- Carries the top of a robot's steering leg, outside its tub.
- Datum: steering axis, and the tub's rim as height 0.
- Leg: bearing 24 x 6 mm on the axis, from 0 to 6 up; about 610 N sideways at peak, 44 N upward.
- Pinion, 28 inboard: bearing 13 mm, from 0.1 to 4.1 up, with a flange 15 x 1 at its foot; 248 N at peak.
- Toothed sector: 95° wide, pointing inboard, radius 15.5 to 23.4, hanging down to 4.4 up. It swings ±30° and needs end stops.
- Steering housing: 60 wide, stands at 8 up from 42 inboard outward. It must line up with the pinion. Two of its M3 screws end here, at 17 outboard, ±17.5.
- Tub: 4 mm dowel at 38 inboard; M3 threads at 38 inboard, ±25, and at 56 and 86 inboard, 18 toward the robot's end.
- Deck lug: 6 mm pin, 32 up, facing inboard at 81; 10 N. An M3 screw from outboard, 23 up, locks the lug. The front lugs lean 2.7° about their pins.
- The opposite shelf meets it 135 inboard.
- 20 a year.

One piece holds both bearings, so the distance between them does not depend on a joint. It is a PLA print, 8 mm thick. Both seats, and the holes for two dowels that place the housing, are cut in one set-up.

Both bearings go in from below. A lip above the leg's bearing takes the 44 N. The pinion's seat sees 248 N / (13 x 2.7 mm) = 7 MPa, which PLA stands. The tub's rim then reaches under the edge of that bearing's flange and keeps it in.

The sector hangs beside the leg's bearing, so the top has a curved groove, 4 mm deep. Its end walls stop the steering at ±33°, just past the working range.

The plate runs inboard to the robot's middle, which spreads its screws and gives the deck's pedestal a foot. The pedestal is 20 mm thick and holds the pin over 14 mm. Nuts in side slots take the housing's outer screws.

The part in build123d (millimetres):

```python
"""Shelf. x runs outboard from the steering axis, and the tub's rim lies at z = 39."""

import math
from functools import cache
from build123d import *

STEER_X = 135
STEER_STOP = 33
WALL, LEAD, PLAY = 2.4, 0.4, 0.2
FLOAT = 0.4  # end play of the second bearing of a pair in prints
M3_HOLE = 3.4
REAMED = 0.1  # play of a shaft or dowel in a reamed print
M3_SINK = 6
PRINT_GRIP = 0.08
PIN_GRIP = 0.03
SEAT_LEAD = 0.3
NUT_T, SLOT_W, SLOT_H = 2.4, 5.8, 4
STEER_BEARING = (12, 24, 6, 15.8)  # 6901
PINION_BEARING, PINION_FLANGE = (5, 13, 4, 7.6), (15, 1)  # F695, with its flange's outside and width
RIM_Z = 39
SHELF_Z = 47
POST_X = 97
BAND, ROUND_U = 60, -2  # width of ledge, shelf and housing, and the centre of their round end
POST_V = 25
FLANGE_T = 4
DOWEL_D = 4
SHELF_SCREW_X = (49, 79)
SHELF_SCREW_V = 18
SHELF_STEP_X, SHELF_STEP, SHELF_WAY_D = 33, 1.6, 28
SHELF_HOLLOW = ((18, 43), 50, (RIM_Z, RIM_Z + 3.6))
POSTS_INNER = [(POST_X - STEER_X, s * POST_V) for s in (-1, 1)]
POSTS_OUTER = [(17, s * 17.5) for s in (-1, 1)]
SHELF_NUT_LOW = SHELF_Z - WALL - NUT_T
STEER_MODULE = 0.8
PINION_TEETH = 13
SECTOR_TEETH = 57
PINION_SHIFT = 0.3
PINION_REACH = STEER_MODULE * (PINION_TEETH + SECTOR_TEETH) / 2  # inboard of the steering axis
SECTOR_HUB_R = 9
SECTOR_HALF = 15 * 180 / SECTOR_TEETH  # 15 of the teeth are cut
SECTOR_RIM_R = 15.5
SECTOR_FILLET = 5.5
SECTOR_PLAY = 0.6
PINION_Z, PINION_RECESS_D = RIM_Z + 0.1, PINION_FLANGE[0] + 2 * PLAY  # its foot's bearing lies just clear of the tub's rim
MESH_Z = RIM_Z + PINION_BEARING[2] + FLOAT  # the sector's rim hangs down to here, so that the pinion has a bearing on each side
HOUSING_DOWELS = [(-37, s * 18) for s in (-1, 1)]
UPPER_SEAT_Z = RIM_Z + STEER_BEARING[2]  # the lip of the kingpin's seat in the shelf
PIVOT_Z = 71
PIVOT_D = 6
PIVOT_DEPTH = 14
PEDESTAL_X, PEDESTAL_R = (54, 74), 14
LOCK_DROP, LOCK_HOLE, LOCK_SINK = 9, 4, 5  # the screw that locks each lug, under its pin
MODULE = 1.25
UP = (Align.CENTER, Align.CENTER, Align.MIN)
TURNS = {"x": (0, 90, 0), "y": (-90, 0, 0), "z": (0, 0, 0)}


def polar(r, angle):
    return r * math.cos(math.radians(angle)), r * math.sin(math.radians(angle))


def both(x, *rest):
    """A spot and its twin on the other side."""
    return [(-x, *rest), (x, *rest)]


def on_axes(along, at, *spots, back=False):
    """Places at the station `at` on parallel axes through the spots; their z points along the axes, or back."""
    k = "xyz".index(along)
    return [Location((*s[:k], at, *s[k:]), TURNS[along]) * Rot(180 * back, 0, 0) for s in spots or [(0, 0)]]


def block(x, y, z, mode=Mode.ADD):
    """A box between two limits on each axis; a single size lies centred."""
    spans = [s if isinstance(s, tuple) else (-s / 2, s / 2) for s in (x, y, z)]
    with Locations(tuple(sum(s) / 2 for s in spans)):
        Box(*(abs(b - a) for a, b in spans), mode=mode)


def pocket(x, y, z):
    block(x, y, z, Mode.SUBTRACT)


def boss(d, start, end, *spots, along="z", mode=Mode.ADD):
    with Locations(*on_axes(along, (start + end) / 2, *spots)):
        Cylinder(d / 2, abs(end - start), mode=mode)


def bore(d, mouth, floor, *spots, along="z", lead=0):
    """Round holes from mouth to floor, with a lead-in chamfer."""
    boss(d, mouth, floor, *spots, along=along, mode=Mode.SUBTRACT)
    if lead:
        with Locations(*on_axes(along, mouth, *spots, back=floor < mouth)):
            Cone(d / 2 + lead, d / 2, lead, align=UP, mode=Mode.SUBTRACT)


def nut_slots(seats, reach):
    """Slots for M3 nuts, which slide in along each seat's x and bear on the slot's roof."""
    with Locations(*seats):
        pocket((-3.4, reach), SLOT_W, (NUT_T - SLOT_H, NUT_T))


def fan(r, half, hub_r, z):
    """A sector about +x, blended into a round hub."""
    with BuildSketch(Plane.XY.offset(z)) as outline:
        with BuildLine():
            Polyline(polar(r, half), (0, 0), polar(r, -half))
            ThreePointArc(polar(r, -half), (r, 0), polar(r, half))
        make_face()
        Circle(hub_r)
        fillet(outline.vertices().filter_by(lambda v: v.X > 0 and math.hypot(v.X, v.Y) < hub_r + 0.1), SECTOR_FILLET)
    return outline.sketch


def round_end(inner_u, z, inset=0):
    """Outline of ledge, shelf, housing and lid: round at the outer end, square at the inner."""
    with BuildSketch(Plane.XY.offset(z)) as outline:
        with Locations((ROUND_U, 0)):
            Circle(BAND / 2 - inset)
            Rectangle(ROUND_U - inner_u - inset, BAND - 2 * inset, align=(Align.MAX, Align.CENTER))
    return outline.sketch


SHELF_NUTS = [Pos(u, v, SHELF_NUT_LOW) for u, v in POSTS_OUTER]


def tip_d(count, module=MODULE, shift=0):
    return module * (count + 2 + 2 * shift)


SECTOR_R = tip_d(SECTOR_TEETH, STEER_MODULE, -PINION_SHIFT) / 2


def gear_room(z, reach=SECTOR_R, inside=0):
    """What the sector sweeps between two radii. Its two straight walls are the steering's stops"""
    with BuildSketch(Plane.XY.offset(z)) as room:
        add(fan(reach + SECTOR_PLAY, SECTOR_HALF + STEER_STOP, SECTOR_HUB_R + SECTOR_PLAY, 0), rotation=180)
        if inside:
            Circle(inside - SECTOR_PLAY, mode=Mode.SUBTRACT)
    return room.sketch


@cache
def make_shelf():
    outer, inner = (x - STEER_X for x in reversed(PEDESTAL_X))
    (_, seat_d, _, ring_d), flange_z = STEER_BEARING, PINION_Z + PINION_FLANGE[1]
    with BuildPart() as shelf:
        extrude(round_end(PLAY / 2 - STEER_X, RIM_Z), SHELF_Z - RIM_Z)
        with Locations((-STEER_X, 0)):
            pocket((0, SHELF_STEP_X), BAND, (SHELF_Z - SHELF_STEP, SHELF_Z))
            pocket(*SHELF_HOLLOW)
            bore(SHELF_WAY_D, SHELF_Z, RIM_Z, lead=3)
            bore(M3_HOLE, SHELF_Z, RIM_Z, *[(x, s * SHELF_SCREW_V) for x in SHELF_SCREW_X for s in (-1, 1)])
        with BuildSketch(Plane.YZ.offset(inner)) as pedestal:
            with Locations((0, SHELF_Z)):
                Rectangle(2 * PEDESTAL_R, PIVOT_Z - SHELF_Z, align=(Align.CENTER, Align.MIN))
                Rectangle(2 * PEDESTAL_R + 12, 10, align=(Align.CENTER, Align.MIN))
            with Locations(*both(PEDESTAL_R + 6, SHELF_Z + 10)):
                Circle(6, mode=Mode.SUBTRACT)
            with Locations((0, PIVOT_Z)):
                Circle(PEDESTAL_R)
        extrude(amount=outer - inner)
        bore(PIVOT_D - PIN_GRIP, inner, inner + PIVOT_DEPTH, (0, PIVOT_Z), along="x", lead=LEAD)
        bore(LOCK_HOLE, inner, outer, (0, PIVOT_Z - LOCK_DROP), along="x")  # wide enough for the front deck's tilt
        bore(M3_SINK + LEAD, outer, outer - LOCK_SINK, (0, PIVOT_Z - LOCK_DROP), along="x")
        extrude(gear_room(SHELF_Z - FLOAT), FLOAT, mode=Mode.SUBTRACT)
        extrude(gear_room(MESH_Z - FLOAT, inside=SECTOR_RIM_R), SHELF_Z - MESH_Z, mode=Mode.SUBTRACT)
        bore(seat_d - PRINT_GRIP, RIM_Z, UPPER_SEAT_Z, lead=LEAD)  # both seats from below
        bore((seat_d + ring_d) / 2, SHELF_Z, RIM_Z)
        bore(PINION_RECESS_D, RIM_Z, flange_z, (-PINION_REACH, 0))  # the tub's rim shuts the flange in
        bore(PINION_BEARING[1] - PRINT_GRIP, flange_z, SHELF_Z, (-PINION_REACH, 0), lead=SEAT_LEAD)
        bore(DOWEL_D + 2, RIM_Z, flange_z, (POST_X - STEER_X, 0))  # opens into the flange's recess, and leaves no skin
        bore(DOWEL_D + REAMED, flange_z, RIM_Z + FLANGE_T + 1, (POST_X - STEER_X, 0), lead=LEAD)
        bore(DOWEL_D - PIN_GRIP, SHELF_Z, RIM_Z, *HOUSING_DOWELS, lead=LEAD)
        bore(M3_HOLE, SHELF_Z, RIM_Z, *POSTS_INNER, *POSTS_OUTER)
        nut_slots(SHELF_NUTS, 12)
    return shelf.part


result = make_shelf()
```
